- Top cover of a robot's head, over cameras, sensors and a wireless aerial that must work through it.
- Datum: the middle of its lower face; x right, y forward, mm.
- It rests on a ring of 305 x 240, corners 4. Four M4 screws, 60 long, enter from above at (±135, ±65); they need 15 for the ring and about 9 of thread beneath it.
- Two cameras look forward, flush with the front at y 120: one 90 wide at x 0, one 36 wide at x 72. Both are 25 high and start 0.5 above the datum.
- Four person sensors with M12 x 1 barrels, 34 long, look out diagonally, one at each corner.
- Stray UV-C from lamps below; disinfectant wipes.
- 50 a year.

A metal cap would shut the aerial in, so it has to be plastic. A mould isn't worth it for 50 a year; I mill the cap from ABS plate, and paint keeps UV off it.

The screws leave 60 - 15 - 9 = 36 mm for the cap, and that is its height. Inside, a 252 x 224 mm pocket leaves a 5 mm roof, 8 mm walls at front and rear, and 26.5 mm at the sides. The thick sides carry the long screws, countersunk in the roof, and the sensors.

Each corner has a flat facet at 45 degrees that takes 13 mm off both edges. The sensor screws in square to it, 18 mm up, with about 28 mm of wall along its axis before the pocket.

The camera windows are 1 mm larger than the cameras each way and open at the bottom, so the cap drops straight over them. The top edges are rounded to 3 mm.

The part in FreeCAD (millimetres):

```python
"""Head cap."""

import math

import FreeCAD as App
import Part
from FreeCAD import Vector

HEAD = (305, 240)
HEAD_TOP = 1825
HEAD_R = 4
HEAD_EDGE_R = 3
BAND_Z, BAND_H = 1774, 15
CAP_Z = BAND_Z + BAND_H
CAP_H = HEAD_TOP - CAP_Z
FACET, FACET_H, EYE_Z = 13, 20, 1807
EYE_L = 34
SENSOR_D = 12
POCKET_R = 10
CAP_POCKET = (252, 224)
CAP_ROOF = 5
CAP_SCREWS = (270, 130)
CAMERA_H = 25
CAMERAS = {"depth": (0, 90, 45, 35), "wide": (72, 36, 26, 0)}  # x, width, screw pitch, socket
CLEAR = {3: 3.4, 4: 4.5, 5: 5.5, 6: 6.6, 8: 9, 10: 10.5}
SUNK_HEAD = 2.24  # ISO 10642, in diameters
Z = Vector(0, 0, 1)
SIDES = (-1, 1)


def eye_places(y, z):
    """The four corner facets of a head whose middle lies at y."""
    return [
        App.Placement(
            Vector(u * (HEAD[0] - FACET) / 2, y + v * (HEAD[1] - FACET) / 2, z),
            App.Rotation(Z, math.degrees(math.atan2(v, u))),
        )
        for v in SIDES
        for u in SIDES
    ]


def grid(pitches, x=0, y=0):
    return [(x + u * pitches[0] / 2, y + v * pitches[1] / 2) for u in SIDES for v in SIDES]


def rounded_box(size, height, radius):
    """A box centred on the z axis, standing on z = 0, with rounded upright edges."""
    box = Part.makeBox(size[0], size[1], height, Vector(-size[0] / 2, -size[1] / 2, 0))
    upright = [e for e in box.Edges if e.BoundBox.ZLength > height / 2]
    return box.makeFillet(radius, upright)


cap = rounded_box(HEAD, CAP_H, HEAD_R)
cap = cap.makeFillet(HEAD_EDGE_R, [e for e in cap.Edges if abs(e.CenterOfMass.z - CAP_H) < 1e-4])
cap = cap.cut(rounded_box(CAP_POCKET, CAP_H - CAP_ROOF, POCKET_R))

for x, width, _, _ in CAMERAS.values():
    cap = cap.cut(Part.makeBox(width + 1, 20, CAMERA_H + 1, Vector(x - (width + 1) / 2, HEAD[1] / 2 - 10, 0)))

# The facet looks along +x before it is placed
facet = Part.makeBox(FACET, 3 * FACET, FACET_H, Vector(0, -3 * FACET / 2, -FACET_H / 2))
eye = Part.makeCylinder(SENSOR_D / 2, EYE_L + 2, Vector(0, 0, 0), Vector(-1, 0, 0))
for place in eye_places(0, EYE_Z - CAP_Z):
    cap = cap.cut(facet.transformed(place.toMatrix()))
    cap = cap.cut(eye.transformed(place.toMatrix()))

hole_r, sink_r = CLEAR[4] / 2, SUNK_HEAD * 2
sink_h = sink_r - hole_r  # 90 degree countersink
for x, y in grid(CAP_SCREWS):
    cap = cap.cut(Part.makeCylinder(hole_r, CAP_H + 2, Vector(x, y, -1)))
    cap = cap.cut(Part.makeCone(hole_r, sink_r, sink_h, Vector(x, y, CAP_H - sink_h)))

result = cap.removeSplitter()
Part.show(result)
```
